Each of a small quadcopter's four motors stands in a cup under the circuit board, so 400,000 are needed a year. Measured from the motor's axis and the board's underside, the can is 6 mm in diameter with its base 4.7 mm down, where two 0.5 mm leads come out and turn up on the side facing the craft's centre; the board is 0.8 mm thick, and its ring has two notches, 3 mm wide and reaching 4.8 mm from the axis, square to that side. A cap on top of the ring has a flat 3.55 mm from the axis above each notch, with an opening 2 mm wide whose sill is 1.35 mm above the board and rises inward at 8 degrees; cup and cap must grip the ring without rattle though the board's thickness varies by 0.08 mm, stay shut when a propeller is pulled off with 10 N, and open by hand for a new motor.

The cup has to spring open for service and hold in a crash, so I mould it in PA6. It is 7.3 mm across with a 0.6 mm wall. Four small ribs stand 0.09 mm tight on the can and crush, which grips it without needing an exact bore. The can rests on a ledge, and the rounded foot below is hollow so that the leads can turn.

Two lugs, 0.8 mm thick, rise through the notches and end in hooks that reach 0.45 mm inward. Their undersides share the sill's 8 degree slope. Springing in, they draw the cap down, and the slope is shallow enough for friction to lock it.

Four crush pips on the rim stand 0.05 mm too high and the hooks 0.05 mm too low, so the ring is squeezed by 0.1 mm, and still by 0.02 mm if the board is 0.08 mm thin. Slits 1.3 mm wide on the two sides between the lugs let the halves spread, and the inner slit passes the leads.

CAD program (build123d, mm):

```python
"""Motor pod. The cup under the board. Its two lugs rise through the ring and hook into the cap.

z runs up the motor's axis, with z = 0 at 4.8 above the board's underside. The lugs stand on x, and y points to the craft's centre.
"""

import math
from build123d import *

POD_RIBS = (4, 0.6, 0.09, 0.1)
LEAD_IN = 0.3
BOARD_TOP, BOARD_T = -4.0, 0.8
BOARD_UNDER = BOARD_TOP - BOARD_T
MOTOR_D, MOTOR_L, MOTOR_TOP = 6, 12, 2.5
MOTOR_BASE = MOTOR_TOP - MOTOR_L
POD_D = 7.3
POD_CREASE = -13.0
POD_TIP = -17.2
LUG_W, LUG_R, LUG_T, LUG_TOP, LUG_ROOT = 2.6, 4.4, 0.8, -1.8, -6.0
HOOK_W = 1.6
HOOK_X = 3.15
HOOK_Z = -2.7
HOOK_SLOPE = 8
PIP_W, PIP_H, NIP = 0.5, 0.2, 0.05  # four crush pips take up the board's tolerance; pips and hooks each stand NIP too close
POD_RIM = BOARD_UNDER + NIP - PIP_H
SLIT_W, SLIT_TO = 1.3, -12.1
SLOT_W, SLOT_TO = 1.5, -8.4
LEDGE_D, FOOT_WALL = 5.2, 0.8  # the can stands on this ledge


def turned(points):
    """The solid of revolution about z of an outline of (radius, z)."""
    return Solid.revolve(Face(Wire.make_polygon([(r, 0, z) for r, z in points])), 360, Axis.Z)


def ribbed_bore(d, ribs, z):
    """The section at height z of a push fit on a shaft of diameter d: the ribs crush, and the wall round them is strained by about 1 %."""
    count, radius, press, relief = ribs
    with BuildSketch(Plane.XY.offset(z)) as bore:
        Circle((d + relief) / 2)
        with PolarLocations((d - press) / 2 + radius, count, 180 / count):
            Circle(radius, mode=Mode.SUBTRACT)
    return bore.sketch


def bore_mouth(d, z, way):
    """The lead-in of such a bore, which runs from z up (way 1) or down (way -1)."""
    return turned([(0, z), (d / 2 + 0.15, z), (d / 2 - 0.15, z + 2 * way * LEAD_IN), (0, z + 2 * way * LEAD_IN)])


def pod_room():
    """The motor's seat in the pod, and the hollow of the foot under its ledge."""
    depth, foot = POD_CREASE - POD_TIP - FOOT_WALL, LEDGE_D / 2 - 0.05
    with BuildPart() as room:
        with BuildSketch(Plane.XZ):
            with Locations((0, POD_CREASE)):
                Ellipse(foot, depth)
                Rectangle(foot, depth, align=(Align.MIN, Align.MAX), mode=Mode.INTERSECT)
            Polygon((0, POD_CREASE), (foot, POD_CREASE), (LEDGE_D / 2, MOTOR_BASE), (0, MOTOR_BASE), align=None)
        revolve(axis=Axis.Z)
        extrude(ribbed_bore(MOTOR_D, POD_RIBS, MOTOR_BASE), amount=POD_RIM - MOTOR_BASE)
        add(bore_mouth(MOTOR_D, POD_RIM, -1))
    return room.part


def hook_face(x):
    """The height of a hook's underside, which falls toward the lug: springing in, the hook draws the cap down on the ring."""
    return HOOK_Z + (LUG_R - LUG_T - x) * math.tan(math.radians(HOOK_SLOPE))


r, inner, depth, room = POD_D / 2, LUG_R - LUG_T, POD_CREASE - POD_TIP, pod_room()
with BuildPart() as pod:
    with BuildSketch(Plane.XZ):
        with Locations((0, POD_CREASE)):
            Ellipse(r - 0.1, depth)
            Rectangle(r, depth, align=(Align.MIN, Align.MAX), mode=Mode.INTERSECT)
        Polygon((0, POD_CREASE), (r - 0.1, POD_CREASE), (r, POD_CREASE + LEAD_IN), (r, POD_RIM), (0, POD_RIM), align=None)
    revolve(axis=Axis.Z)
    with BuildSketch(Plane.XZ):
        Polygon((HOOK_X, LUG_ROOT), (LUG_R, BOARD_UNDER - 0.4), (LUG_R, LUG_TOP - 0.4), (LUG_R - 0.3, LUG_TOP), (inner, LUG_TOP),
                (inner, POD_RIM), (HOOK_X, POD_RIM), align=None)
        mirror(about=Plane.YZ)
    extrude(amount=LUG_W / 2, both=True)
    with BuildSketch(Plane.XZ):
        Polygon((inner, HOOK_Z), (inner, LUG_TOP), (HOOK_X, hook_face(HOOK_X) + 0.25), (HOOK_X, hook_face(HOOK_X)), align=None)
        mirror(about=Plane.YZ)
    extrude(amount=HOOK_W / 2, both=True)
    with BuildSketch(Plane.XY.offset(POD_RIM)):  # crush pips
        with PolarLocations(r - PIP_W / 2 - 0.01, 4, 45):
            Circle(PIP_W / 2 - 0.01)
    extrude(amount=PIP_H, taper=20)
    add(room, mode=Mode.SUBTRACT)
    with BuildSketch(Plane.XZ):  # slits on y let the two halves spring; the one facing the craft's centre takes the leads
        with Locations((0, SLIT_TO)):
            Rectangle(SLIT_W, POD_RIM - SLIT_TO, align=(Align.CENTER, Align.MIN))
    extrude(amount=POD_D, both=True, mode=Mode.SUBTRACT)
    with BuildSketch(Plane.YZ):  # a round-ended slot under each lug
        with Locations((0, SLOT_TO + SLOT_W / 2)):
            Circle(SLOT_W / 2)
            Rectangle(SLOT_W, LUG_ROOT - SLOT_TO - SLOT_W / 2, align=(Align.CENTER, Align.MIN))
    extrude(amount=POD_D, both=True, mode=Mode.SUBTRACT)

result = pod.part
```
